Top cover of a robot vacuum's lift-out dust bin. Heights are from the bin's rim, x rearward and y to the right from its centre.

- Bin: 79.4 x 114.4, corners 7.7, wall 1.6. The robot's deck is at 9.5.
- Hinge: 2 mm pin, 40 long, along x at y 61.5, height 0, centred at x 1.5. The bin's eyes fill 2.8 to 11.8 each side of that centre.
- Left: a bin ledge 20 wide, edge at y -59.4, underside at -1.1, for one-handed opening.
- Foam, 2 mm, lies on the filter tray at -2 and wants squeezing to 1.25. The filter, 35 x 89 at x -6, needs holding down at -0.75.
- Air leaves rearward, 64 wide, from -2 to 4.3.
- Carrying handle: a D-shaped loop 2.8 thick, 68 wide and 50 long, pivoting at x 14.5, height 7.8. Its finger hole, 28 across, is centred at x -11.5. Two keepers, each 9 long and 5 wide, are welded into the cover at y -36.8 and 36.8 and hold its pivots. It must fold flush.

Bin and dust weigh 0.2 kg. Customers want to see that the filter is in place.

Clear polycarbonate shows the filter and lets the latch be part of the moulding. The cover is 9.3 mm high, just under the deck, with a 1.6 mm roof and 3 mm sides.

A lip inside the bin's wall reaches down to -0.75 mm, which squeezes the foam to 1.25. Four ribs press the filter down at the same level. The rear is open over the 64 mm outlet, and its edges lean 3.5 degrees so that the core can form it without a slide.

The latch plate hangs on two leaves 7 mm wide and 1 mm thick. Its barb sits 0.7 mm under the ledge and 10 mm below the leaves, so it comes free at 0.07 rad; I allow 6 degrees, or 0.105 rad. Over 2.6 mm of free length that strains them by 0.105 x 1 / 5.2 = 2%, which is high for daily opening even in polycarbonate and is to be tested.

The handle folds into a bed sunk in the top, with a dish beneath for a fingertip and a ramp on which it rests when pushed right over. Hinge eyes stand outside the bin's, with 0.2 mm between them.

The model, in FreeCAD:

```python
"""Bin cover. Heights are counted from the robot's sole, which lies 43 below the bin's rim."""

import FreeCAD as App
import Part
from FreeCAD import Vector
from math import cos, radians, sin, tan

LEFT, RIGHT = -1, 1
SIDES = (LEFT, RIGHT)


def polar(radius, angle, centre=(0, 0)):
    return centre[0] + radius * cos(radians(angle)), centre[1] + radius * sin(radians(angle))


def both(*places):
    """Each place on the left and on the right."""
    return [(x, side * y) for x, y in places for side in SIDES]


DRAFT = 0.6
SHUT_OFF = 3.5  # the lean of edges at which the halves of a mould shut on each other
THIN_CORNER_R = 0.8
PIN_HOLE = 2.05
BIN_L, BIN_W, BIN_CORNER, BIN_T = 79.4, 114.4, 7.7, 1.6
BIN_H1 = 43
BIN_H2 = 52.3
NOTCH_X = 1.5
NOTCH_H = 40.3
OUTLET_W, OUTLET_H0, OUTLET_H1 = 64, 41, 47.3
FILTER_X, FILTER_L, FILTER_W, FILTER_T = -6, 35, 89, 8
FOAM_SQUEEZED = 1.25
HANDLE_X, HANDLE_R, HANDLE_L, HANDLE_T, HANDLE_H, HANDLE_OPEN = 14.5, 34, 50, 2.8, 50.8, 165
HANDLE_BED_H = HANDLE_H - HANDLE_T / 2
KEEPERS = both((HANDLE_X, HANDLE_R + 2.8))
GRIP_X, GRIP_D = -11.5, 31
HANDLE_TIP_X, GATE_NOTCH_D, GATE_ROOM = HANDLE_X + HANDLE_T / 2 - HANDLE_L, 6, 0.9  # a notch in its bed clears the handle's gate
BIN_HINGE_Y = 61.5
KNUCKLE_D = 4.8
BIN_PIN_L = 40
COVER_KNUCKLE_X = (12, BIN_PIN_L / 2)
SCREEN_H = OUTLET_H0 - FILTER_T
LATCH_Y = -BIN_W / 2 - 2.4
LATCH_W = 20
LATCH_LEAF = 7
LATCH_LIP = 2.8


def pad(length, width, z, radius=0, at=(0, 0)):
    """The wire of a rectangle at height z, with rounded corners if it has a radius."""
    x0, x1 = at[0] - length / 2, at[0] + length / 2
    y0, y1 = at[1] - width / 2, at[1] + width / 2
    if not radius:
        return Part.makePolygon([Vector(x, y, z) for x, y in [(x0, y0), (x1, y0), (x1, y1), (x0, y1), (x0, y0)]])
    r, up = radius, Vector(0, 0, 1)
    return Part.Wire([
        Part.makeCircle(r, Vector(x0 + r, y0 + r, z), up, 180, 270),
        Part.makeLine(Vector(x0 + r, y0, z), Vector(x1 - r, y0, z)),
        Part.makeCircle(r, Vector(x1 - r, y0 + r, z), up, 270, 360),
        Part.makeLine(Vector(x1, y0 + r, z), Vector(x1, y1 - r, z)),
        Part.makeCircle(r, Vector(x1 - r, y1 - r, z), up, 0, 90),
        Part.makeLine(Vector(x1 - r, y1, z), Vector(x0 + r, y1, z)),
        Part.makeCircle(r, Vector(x0 + r, y1 - r, z), up, 90, 180),
        Part.makeLine(Vector(x0, y1 - r, z), Vector(x0, y0 + r, z)),
    ])


def rounded_end(shape, z, radius):
    """The shape with its edges at height z rounded."""
    return shape.makeFillet(radius, [e for e in shape.Edges if abs(e.CenterOfMass.z - z) < 0.01])


def prism(length, width, z0, z1, corner=0, at=(0, 0), angle=DRAFT, radius=0):
    """A pad drawn from z0 to z1; radius rounds its edges at z1."""
    start = pad(length, width, z0, corner, at)
    if angle:
        inset = abs(z1 - z0) * tan(radians(angle))
        end = pad(length - 2 * inset, width - 2 * inset, z1, corner - inset if corner else 0, at)
        solid = Part.makeLoft([start, end], True, True)
    else:
        solid = Part.Face(start).extrude(Vector(0, 0, z1 - z0))
    return rounded_end(solid, z1, radius) if radius else solid


def post(d, z0, z1, angle, radius=0, at=(0, 0)):
    """A cone that narrows from z0 to z1; radius rounds its edge at z1."""
    height = abs(z1 - z0)
    way = Vector(0, 0, 1 if z1 > z0 else -1)
    solid = Part.makeCone(d / 2, d / 2 - height * tan(radians(angle)), height, Vector(at[0], at[1], z0), way)
    return rounded_end(solid, z1, radius) if radius else solid


def across(points, y0, y1):
    """A side view (x, z) drawn straight from y0 to y1."""
    wire = Part.makePolygon([Vector(x, y0, z) for x, z in points + points[:1]])
    return Part.Face(wire).extrude(Vector(0, y1 - y0, 0))


def along(points, x0, x1):
    """An end view (y, z) drawn straight from x0 to x1."""
    wire = Part.makePolygon([Vector(x0, y, z) for y, z in points + points[:1]])
    return Part.Face(wire).extrude(Vector(x1 - x0, 0, 0))


def bin_prism(grow, z0, z1, angle=DRAFT, radius=0):
    return prism(BIN_L + 2 * grow, BIN_W + 2 * grow, z0, z1, BIN_CORNER + grow, angle=angle, radius=radius)


def knuckles(span, depth, hole):
    """Two eyes of the cover's hinge, on arms that are so deep at the wall."""
    wall = BIN_W / 2 - 0.5
    width = span[1] - span[0]
    eyes = []
    for side in SIDES:
        x0 = NOTCH_X + side * sum(span) / 2 - width / 2
        centre = Vector(x0, BIN_HINGE_Y, BIN_H1)
        eye = Part.makeCylinder(KNUCKLE_D / 2, width, centre, Vector(1, 0, 0))
        arm = along([(BIN_HINGE_Y, BIN_H1), (BIN_HINGE_Y, BIN_H1 + KNUCKLE_D / 2 - 0.1), (wall, BIN_H1 + depth), (wall, BIN_H1)], x0, x0 + width)
        eyes.append(eye.fuse(arm).cut(Part.makeCylinder(hole / 2, width, centre, Vector(1, 0, 0))))
    return eyes


def handle_prism(grow, z0, z1):
    rear = HANDLE_X + HANDLE_T / 2 + grow
    x, r = HANDLE_TIP_X + HANDLE_R, HANDLE_R + grow
    wire = Part.Wire([
        Part.makeLine(Vector(x, -r, z0), Vector(rear, -r, z0)),
        Part.makeLine(Vector(rear, -r, z0), Vector(rear, r, z0)),
        Part.makeLine(Vector(rear, r, z0), Vector(x, r, z0)),
        Part.Arc(Vector(x, r, z0), Vector(x - r, 0, z0), Vector(x, -r, z0)).toShape(),
    ])
    return Part.Face(wire).extrude(Vector(0, 0, z1 - z0))


under, bed_under, pressed = BIN_H2 - BIN_T, HANDLE_BED_H - BIN_T, OUTLET_H0 + FOAM_SQUEEZED
slope = 180 - HANDLE_OPEN
foot = polar(HANDLE_T / 2, slope - 90, (HANDLE_X, HANDLE_H))
ramp_end = foot[0] + (BIN_H2 - foot[1]) / tan(radians(slope))

cover = bin_prism(0, BIN_H1, BIN_H2, radius=1.2)
cover = cover.fuse(bin_prism(-BIN_T - 0.15, pressed, BIN_H1, angle=0)).removeSplitter()

room = bin_prism(-BIN_T - 1.4, pressed, under, radius=THIN_CORNER_R)
room = room.cut(handle_prism(1.9, bed_under, BIN_H2))
room = room.cut(across([(HANDLE_X, bed_under), (HANDLE_X + 3.5, bed_under), (ramp_end + 2, under), (HANDLE_X, under)], -HANDLE_R - 1.9, HANDLE_R + 1.9))
for place in KEEPERS:
    room = room.cut(prism(12.4, 8.4, bed_under, BIN_H2, 2, place, 0))
room = room.cut(post(GRIP_D + 1.5, HANDLE_BED_H - 1, HANDLE_BED_H - 4, 40, at=(GRIP_X, 0)))
cover = cover.cut(room.removeSplitter()).removeSplitter()
cover = cover.makeFillet(THIN_CORNER_R, [e for e in cover.Edges if len(e.Vertexes) == 1 and abs(e.CenterOfMass.z - bed_under) < 0.01])  # the root of the finger's dish

# The handle's bed, and the ramp on which it lies when it is pushed right over
cover = cover.cut(handle_prism(0.3, HANDLE_BED_H, BIN_H2))
cover = cover.cut(Part.makeCylinder(GATE_NOTCH_D / 2, BIN_H2 - HANDLE_BED_H, Vector(HANDLE_TIP_X - GATE_ROOM + GATE_NOTCH_D / 2, 0, HANDLE_BED_H)))
cover = cover.cut(across([foot, (ramp_end, BIN_H2), (foot[0], BIN_H2)], -HANDLE_R - 0.3, HANDLE_R + 0.3))
cover = cover.cut(post(GRIP_D - 2, HANDLE_BED_H, HANDLE_BED_H - 2.5, 40, THIN_CORNER_R, (GRIP_X, 0)))
for place in KEEPERS:
    cover = cover.cut(prism(9.2, 5.2, HANDLE_BED_H, BIN_H2, 1, place, 0))
cover = cover.cut(prism(20, OUTLET_W, OUTLET_H1, OUTLET_H0, at=(40, 0), angle=-SHUT_OFF))
cover = cover.removeSplitter()

added = []
for x in (FILTER_X - (FILTER_L - 10) / 2, FILTER_X + (FILTER_L - 10) / 2):  # ribs that press the filter onto its gasket
    for place in both((x, (FILTER_W - 1.5) / 2)):
        added.append(prism(1.3, 3.4, under + 0.5, SCREEN_H + FOAM_SQUEEZED + FILTER_T, at=place))
added += knuckles(COVER_KNUCKLE_X, 5.5, PIN_HOLE)

# Latch on two leaves, with its barb 0.7 under the bin's ledge
tip = NOTCH_H + 0.3
reach = LATCH_W / 2 + LATCH_LEAF
added.append(along([(LATCH_Y - 0.2, BIN_H2), (LATCH_Y - LATCH_LIP, BIN_H2), (LATCH_Y - LATCH_LIP, BIN_H2 - 1.3), (LATCH_Y - 1.4, BIN_H2 - 1.3), (LATCH_Y - 1.2, tip), (LATCH_Y - 0.05, tip)], NOTCH_X - reach, NOTCH_X + reach))
reach = LATCH_W / 2 - 1
added.append(along([(LATCH_Y - 0.5, BIN_H1 - 1.2), (LATCH_Y + 0.9, BIN_H1 - 1.2), (LATCH_Y - 0.05, tip), (LATCH_Y - 0.5, tip)], NOTCH_X - reach, NOTCH_X + reach))
for side in SIDES:
    x = NOTCH_X + side * (LATCH_W + LATCH_LEAF) / 2
    added.append(Part.makeBox(LATCH_LEAF, -BIN_W / 2 + 1.6 - (LATCH_Y - 0.6), 1, Vector(x - LATCH_LEAF / 2, LATCH_Y - 0.6, BIN_H2 - 1)))

for shape in added:
    cover = cover.fuse(shape)

result = cover.removeSplitter()
Part.show(result)
```
